- Job: carries the pull of a hand-lever crank sideways to a draw rod that clamps a welding robot to its rail.
- Datum: rod axis y = 0; top face of the carriage housing z = 0.
- Rod: M6, pulled down with 595 N; its upper end is at z = 0 when clamped.
- Crank: 6 mm pin on a 9 mm throw, pivot at y = 24, z = 11. Clamped, the pin is at y = 22.8, z = 19.9. Opening, it sinks 15.4 mm and swings out to y = 33.
- Guide: opening in the 10 mm thick housing roof, 9.3 mm wide, from y = -5.65 to 37.5. The wall at y = 37.5 runs on down to z = -41.
- A fixed box fills the space at y below 12, from z = 25 up.
- Grinding dust; hand operated.
- 100 a year.

Rod and pin pull 22.8 mm apart, so 595 N tries to tip the piece with 13.5 N m. Guided by the 10 mm roof alone, its edges would press with 1,350 N. I add a heel that reaches 25 mm below the top face along the housing's wall, which brings this down to about 540 N.

The pin works in a level slot 6.06 mm wide, open at one side, so that it can swing out as it sinks. The head round the slot begins at y = 13, 1 mm clear of the box. Its narrowest part, 6.2 mm by 9 mm beside the slot's closed end, sees about 80 MPa.

The opening allows 9 mm of thickness, which leaves 1.5 mm beside the M6 thread. That and the sliding edges call for C45 rather than aluminium. It is profiled and slotted from plate, its guided edges are rounded, the thread is tapped from below, and it is blackened.

The part in CadQuery (millimetres):

```python
"""Yoke. Brings the crank's pull over to the draw rod; its heel bears on the carriage housing's wall.

The housing's top face, z = 0 in the brief, is at z = 87 here.
"""

import math

import cadquery as cq

STEP_X = (21, 60)
CLAMP_Y = 24
CLAMP_Z = 98
CAM_THROW = 9
CAM_PIN = 6
CAM_PAST = 8
ROD_AT, ROD_Z = (29.5, 0), (-88, 87)  # the draw rod's axis in x and y, and its ends in z
YOKE_T = 9
YOKE_Y = (-5.5, 37.35)
YOKE_Z = (76, 116)
YOKE_SHOULDER = (13, 103)
YOKE_HEEL = (28, 62)
PITCH = {2: 0.4, 3: 0.5, 4: 0.7, 5: 0.8, 6: 1, 10: 1.5}

CAM_PIN_AT = (
    CAM_THROW * math.cos(math.radians(90 + CAM_PAST)),
    CAM_THROW * math.sin(math.radians(90 + CAM_PAST)),
)


def block(x0, x1, y0, y1, z0, z1):
    return cq.Workplane("XY").box(x1 - x0, y1 - y0, z1 - z0, centered=False).translate((x0, y0, z0))


def threads(x, y, z, m, depth):
    """A blind tapped hole, upwards from z: the drill goes two pitches past the thread."""
    return (
        cq.Workplane("XY", origin=(x, y, z))
        .circle(m / 2)
        .extrude(depth)
        .union(
            cq.Workplane("XY", origin=(x, y, z + depth))
            .circle((m - PITCH[m]) / 2)
            .extrude(2 * PITCH[m])
        )
    )


(y0, y1), (z0, z1), (shoulder_y, shoulder_z), (heel_y, heel_z) = YOKE_Y, YOKE_Z, YOKE_SHOULDER, YOKE_HEEL
x0, x1 = ROD_AT[0] - YOKE_T / 2, ROD_AT[0] + YOKE_T / 2
start, slot = CLAMP_Y + CAM_PIN_AT[0] - 0.5, CLAMP_Z + CAM_PIN_AT[1]

yoke = block(x0, x1, y0, y1, heel_z, shoulder_z).edges("|Z").fillet(2.5)
yoke = yoke.union(block(x0, x1, y0, y1, shoulder_z, z1))
yoke = yoke.cut(block(*STEP_X, y0 - 10, shoulder_y, shoulder_z, z1 + 10).edges("|X").fillet(3))
yoke = yoke.cut(block(*STEP_X, y0 - 10, heel_y, heel_z - 10, z0).edges("|X").fillet(5))
yoke = yoke.cut(
    cq.Workplane("YZ", origin=(ROD_AT[0], (start + y1) / 2, slot))
    .slot2D(y1 - start + CAM_PIN + 0.06, CAM_PIN + 0.06)
    .extrude(YOKE_T, both=True)
)
yoke = yoke.cut(threads(*ROD_AT, z0, 6, ROD_Z[1] - z0 + 2))

result = yoke
```
